In this mill a 240 kg motor hangs between its own weight and a belt that pulls it upward. The plate under it must hold the motor square and let it be moved up and down to set the belts.

Measured from the middle of the jack pattern, x towards the pulley:
- Four upright M20 threaded jacks at x = ±225, y = ±250 mm, with nuts above and below the plate.
- Motor feet, 25 mm thick, held by M16 bolts at x = 152 and -153, y = ±159 mm. The motor's weight acts near x = -20 mm.
- Belt pull up to 4.6 kN, straight up, at x = 326 mm.
- There is no spanner access from below once the motor is in.
- The plate goes in through an opening 824 mm wide along x, into a base 684 mm wide inside along y.
- Dry, about 40 °C, 60 a year.

The belt pulls harder than the motor weighs, and it pulls beyond the jacks. Taking moments, the two jacks nearest the pulley are lifted by about 2.2 kN each, and the far two are pressed down by about 1.3 kN each. The plate therefore has to resist bending both ways.

I choose 20 mm S235, 520 x 570 mm. From a motor bolt to its jack is 117 mm, so the moment is about 257 Nm. Taken over 100 mm of width, that gives some 40 MPa.

The motor holes are tapped M16 in the plate, since nobody can reach a nut underneath. The jacks pass through 22 mm holes, which leaves 2 mm for levelling. A 220 mm square window in the middle, clear of all the bolts, takes out 7.5 kg.

Outline, window and holes are laser cut in one go; then the four threads are tapped.

CAD program (CadQuery, mm):

```python
"""Motor plate."""

import cadquery as cq


def grid(xs, ys):
    return [(x, y) for x in xs for y in ys]


def both(size, middle=0):
    return middle - size, middle + size


PLATE = 20
MOTOR_X = 1245
MOTOR_BOLTS = grid((MOTOR_X - 133, MOTOR_X - 133 - 305), both(318 / 2))
JACK_X, JACKS = 960, grid(both(225), both(250))


def pad(length, width, radius, height):
    return (
        cq.Workplane("XY")
        .rect(length, width)
        .extrude(height)
        .edges("|Z")
        .fillet(radius)
    )


result = (
    pad(520, 570, 20, PLATE)
    .cut(pad(220, 220, 30, PLATE))
    .faces(">Z")
    .workplane(origin=(0, 0, 0))
    .pushPoints(JACKS)
    .hole(22)
    .pushPoints([(x - JACK_X, y) for x, y in MOTOR_BOLTS])
    .hole(16)
)
```
